- Closes the lower edge of a robot's bumper shell, and joins the shell to the two slides that guide it.
- Datum: the shell's bottom edge and the body's vertical axis; angles from the front.
- Shell: 3 mm wall, outer radius 201.7 at the edge, leaning in 0.6° upward. Its edge has a notch 6.4 high over ±71.1°, whose ends lean 3.5°.
- Slides: one each side, with a flat 3 mm plate whose top lies 3.4 above the datum. Each has two holes for 2.9 mm screws on radius 194, at x = 86 and 104 mm.
- Behind it stands the housing, radius 185.6, and the bumper moves 4 mm toward it, with 0.5 mm of play to each side. Screw heads 5.5 mm across stand 2.4 mm out of the housing at ±32° and ±52°, 14 mm above the datum.
- Each slide pushes back with up to about 11 N; knocks from feet and kerbs come on top.
- Outdoors, in full view. 300 a year.

The part has to fill a notch, look like the shell and offer a flat seat to the slides. Its section is therefore an outer face, an inward shelf and an upright lap.

The face continues the shell's curve. A groove 1 mm high and 1.5 mm deep along the top hides small differences at the seam. The lap rises 8.6 mm behind the shell's wall with 0.05 mm of room, which gives a long band for the adhesive. The shelf is 3 mm thick and ends at radius 190.5, so it still clears the housing after 4 mm of travel.

Four bosses on the shelf have pilot holes 8.1 mm deep. A 9.5 mm screw through the 3 mm plate uses 6.5 mm of that. With plain tips, the two outer bosses would pass the housing's screw heads at ±32° by only 0.2 mm at full travel, and with the bumper's side play they could strike them, by up to 0.3 mm. All four bosses therefore have a 1.5 mm chamfer round their tips, which clears the heads by 0.6 mm even with that play. It starts level with the pilot holes' ends, so the screws keep the full wall round them.

It is moulded in ASA, for colour and weather. The ends lean 3.5° like the notch, so that the mould's halves can shut there.

The model, in OpenSCAD:

```openscad
// Bottom lip. The shell's lower edge: it is bonded into the shell, and takes the sliders' screws.
//
// Heights are from the ground, so the shell's bottom edge lies at z = 40. The front is -y.

$fn = 96;
eps = 0.01;

DEEP_DRAFT = 0.6;
DRAFT = 1.0;
LEAN = tan(DEEP_DRAFT);
SLOPE = tan(DRAFT);
SHUT_OFF = 3.5;  // the lean of an edge along which a mould's halves meet
CORNER_R = 1.3;
BOSS_D = 6.5;
PILOT_D = 2.3;
SIDES = [1, -1];
SHELL_R = 200;
SHELL_Z = 40;
SHELL_TOP = 209;
SHELL_T = 3;
SHELL_EDGE_R = 4;
LIP_HALF = 71;
LIP_TOP = 46.4;
LIP_SEAM = 1;
LIP_IN_R = 190.5;
LIP_SHELF_Z = 43.4;
LIP_LAP_Z = 55;
LIP_SCREW_R = 194;
SLIDER_X = 95;
SLIDER_SCREW_DX = 9;

function shell_r(z) = SHELL_R + (SHELL_TOP - SHELL_EDGE_R - z) * LEAN;

function around(r, azimuth) = r * [cos(azimuth - 90), sin(azimuth - 90)];

SLIDER_SCREWS = [for (x = [SLIDER_X - SLIDER_SCREW_DX, SLIDER_X + SLIDER_SCREW_DX])
    [x, -sqrt(pow(LIP_SCREW_R, 2) - pow(x, 2))]];

function xy(p) = [p[0], p[1]];

// The arc of radius r that rounds corner p between its neighbours a and b.
function arc(a, p, b, r, steps = 8) =
    let (u = (a - p) / norm(a - p),
         v = (b - p) / norm(b - p),
         half = acos(u * v) / 2,
         centre = p + (u + v) / norm(u + v) * r / sin(half),
         first = p + u * r / tan(half) - centre,
         start = atan2(first[1], first[0]),
         sweep = sign(cross(-u, v)) * (180 - 2 * half))
    [for (k = [0 : steps]) centre + r * [cos(start + sweep * k / steps), sin(start + sweep * k / steps)]];

// A closed outline; a third number rounds that corner.
module outline(points) {
    n = len(points);
    polygon([for (i = [0 : n - 1])
        let (p = points[i])
        each len(p) == 3
            ? arc(xy(points[(i + n - 1) % n]), xy(p), xy(points[(i + 1) % n]), p[2])
            : [p]]);
}

// A drafted round boss, d across at its tip, which ends in a chamfer.
module boss(d, root, tip, chamfer) {
    rotate_extrude()
        polygon([
            [0, root - eps],
            [d / 2 + (tip - root + eps) * SLOPE, root - eps],
            [d / 2, tip],
            [d / 2 - chamfer, tip + chamfer],
            [0, tip + chamfer]
        ]);
}

// A drafted wedge about the body's vertical axis, reaching half degrees to either side of the front.
module sector(half, root, tip, angle = DRAFT, reach = 300) {
    shift = tan(angle) / sin(half);
    translate([0, 0, root])
        multmatrix([[1, 0, 0, 0], [0, 1, -shift, 0], [0, 0, 1, 0], [0, 0, 0, 1]])
            linear_extrude(height = tip - root)
                polygon(concat([[0, 0]], [for (k = [0 : 4]) around(reach, -half + half * k / 2)]));
}

// The hole for a thread-forming screw, with its lead-in.
module pilot(mouth, end, d = PILOT_D) {
    rotate_extrude()
        polygon([
            [0, mouth - eps],
            [d / 2 + 0.4, mouth - eps],
            [d / 2 + 0.4, mouth],
            [d / 2, mouth + 0.4],
            [d / 2, end],
            [0, end]
        ]);
}

module at_screws() {
    for (s = SIDES, p = SLIDER_SCREWS)
        translate([s * p[0], p[1], 0])
            children();
}

seam = LIP_TOP - LIP_SEAM;
function inside(z) = shell_r(z) - SHELL_T - 0.05;

module rim() {
    rotate([0, 0, -90 - LIP_HALF - 1])
        rotate_extrude(angle = 2 * LIP_HALF + 2, $fn = 360)
            outline([
                [shell_r(SHELL_Z) - SHELL_T, SHELL_Z],
                [shell_r(SHELL_Z) - 0.1, SHELL_Z],
                [shell_r(seam) - 0.1, seam],
                [shell_r(seam) - 1.4, seam + 0.2],
                [shell_r(seam) - 1.5, LIP_TOP],
                [inside(LIP_TOP), LIP_TOP],
                [inside(LIP_LAP_Z), LIP_LAP_Z],
                [inside(LIP_LAP_Z) - 1.7, LIP_LAP_Z],
                [inside(LIP_TOP) - 2, LIP_TOP, CORNER_R],
                [LIP_IN_R + 0.1, LIP_TOP],
                [LIP_IN_R, LIP_SHELF_Z],
                [shell_r(SHELL_Z) - SHELL_T - 0.1, LIP_SHELF_Z, CORNER_R]
            ]);
}

difference() {
    union() {
        intersection() {
            rim();
            sector(LIP_HALF, SHELL_Z - 1, LIP_LAP_Z + 1, SHUT_OFF);
        }
        at_screws()
            boss(BOSS_D, LIP_TOP, LIP_LAP_Z - 3.5, 1.5);  // chamfered tip, clear of the housing's screw heads at full travel
    }
    at_screws()
        pilot(LIP_SHELF_Z, LIP_LAP_Z - 3.5);
}
```
